- What it does: joins a robot vacuum's plastic wheel hub to its steel axle.
- Datum: the hub's flat face, where the ring stays in view. The axle's end is flush with it.
- Axle: hardened, with a knurled seat of 4.02 mm mean diameter. A square shoulder, 4.95 mm across, lies 10.2 mm deep and must stop the ring.
- Hub: ABS. Its central boss is 12.6 mm outside and ends at 10.2 mm; at least 2 mm of plastic must remain round the ring. The hub must not slide off past the flat face.
- A nylon washer, 5.3 mm bore, runs against the deep end.
- Torque 0.35 N m both ways; tilting moment 0.38 N m from side load.
- Household damp and wet-mopped floors.
- 200,000 pieces yearly.

Pressed straight into ABS, a 4 mm axle would put 0.35 N m / 2 mm = 175 N on the plastic. A ring with a 7.4 mm shank lowers that to 95 N and leaves over 2.5 mm of hub wall.

Soft low-carbon steel lets the axle's hard knurl cut its own splines in the 4.0 mm bore. The same softness suits cold heading: flange upset, bore extruded, web pierced out. Zinc plating protects the face that shows.

The flange, 10 mm across and 1.5 mm thick, lies at the flat face and keeps the hub from sliding off. The shank is knurled and goes into the hub at any angle. Its far end has a 0.4 mm chamfer outside to lead it in.

At the bore that end is broken by only 0.1 mm. The axle's shoulder is less than 0.5 mm wide, and a normal chamfer would take most of its contact. Length is 10.2 mm, so ring and axle finish flush.

The part in CadQuery (millimetres):

```python
"""Hub ring. Its shank has a straight knurl, which is drawn plain here, and goes into the hub at any angle."""

import cadquery as cq

WHEEL_SEAT_D = 4
AXLE_SHOULDER_Y = 5.1
HUB_FACE_Y = 15.3
RING_FLANGE = (10, 1.5)
RING_D, RING_EDGE = 7.4, 0.1            # the lead-in is on the axle, so that the ring keeps a flat face for the shoulder


def hub_ring_section():
    """Half section (radius, z), from the bore at the flange round to the bore at the axle's shoulder."""
    (flange_d, flange_t), bore, length = RING_FLANGE, WHEEL_SEAT_D / 2, HUB_FACE_Y - AXLE_SHOULDER_Y
    return [
        (bore, 0),
        (flange_d / 2, 0),
        (flange_d / 2, flange_t),
        (RING_D / 2, flange_t),
        (RING_D / 2, length - 0.4),
        (RING_D / 2 - 0.4, length),
        (bore + RING_EDGE, length),
        (bore, length - RING_EDGE),
    ]


ring = (
    cq.Workplane("XZ")
    .polyline(hub_ring_section())
    .close()
    .revolve(360, (0, 0, 0), (0, 1, 0))
)

result = ring
```
